This is the outer half of a folding drone arm: it carries a motor and its leads. We need 4000 a year, at low cost.

Measure along the arm from the inner end. The first 73 mm sit in a bonded socket, 40.1 mm in bore, with an upright 4 mm pin at 63. The motor pod is clamped from 333 to 401, with the rotor's axis at 367. It presses on the arm with 3.7 MPa all round. A 6 mm peg on the pod's underside enters the arm from above at 347 and keeps it upright. Three leads, a lamp cable and their 20 mm sealing bush pass up into the pod at 387. A lamp plugs into the open end at 407 and is made to suit.

The rotor lifts 150 N. Water that gets in must drain out just inboard of the pod.

A straight round tube does the whole job, so I saw it from drawn 6061-T6 and drill it in a jig. Carbon would be lighter but dearer. The tube is 40 x 1 mm and 407 mm long, black anodised.

Two loads set the wall. At the socket's mouth, 150 N x 294 mm = 44 N m on 1165 mm³ makes 38 MPa. At the pin, with its two holes taken off, 46 N m makes 45 MPa. The clamp asks more: 3.7 MPa x 20 mm / 1 mm = 74 MPa round the wall. The 20 mm hole lies under the clamp, and at its edge the stress is about three times that, 222 MPa, where 6061-T6 yields at 240 MPa. Half the wall would double that, so 1 mm stays. The motor end rises about 0.8 mm at full thrust.

The holes follow the neighbours: 4.1 mm through for the pin, 6 mm for the peg and 20 mm for the bush. That large hole lies outboard of the rotor's axis, where little bending is left. A 3 mm drain at 322 mm is on the underside, clear of the pod.

The part in FreeCAD (millimetres):

```python
"""Outer tube. z runs along the arm from its inner end, and -x is up."""

import FreeCAD as App
import Part
from FreeCAD import Vector

X = Vector(1, 0, 0)
Z = Vector(0, 0, 1)
SLIP = 0.1  # play of the pin in its hole
HINGE_X = 320
ROTOR_X = 700
ARM_D = 40
OUTER_WALL = 1
OUTER_STOP = 13
PIN_X = 76
PIN_D = 4
TUBE_END = 40
POD_PEG_X = -20
POD_PEG_D = 6
LEAD_X, LEAD_HOLE, DRAIN_X, DRAIN_D = 20, 20, -45, 3

OUTER_START = HINGE_X + OUTER_STOP
OUTER_L = ROTOR_X + TUBE_END - OUTER_START


def drill(z, way, d, depth):
    """A drill that enters the tube at height z from the side that way points to."""
    clear = 1
    return Part.makeCylinder(d / 2, depth + clear, Z * z + way * (ARM_D / 2 + clear), -way)


def ring(bore, d, height):
    return Part.makeCylinder(d / 2, height).cut(Part.makeCylinder(bore / 2, height))


OUTER_TUBE_HOLES = [drill(PIN_X - OUTER_STOP, X, PIN_D + SLIP, ARM_D + 1),
                    *(drill(ROTOR_X + x - OUTER_START, way, d, 6) for x, way, d in ((LEAD_X, -X, LEAD_HOLE), (POD_PEG_X, -X, POD_PEG_D), (DRAIN_X, X, DRAIN_D)))]

result = ring(ARM_D - 2 * OUTER_WALL, ARM_D, OUTER_L)
for hole in OUTER_TUBE_HOLES:
    result = result.cut(hole)
Part.show(result)
```
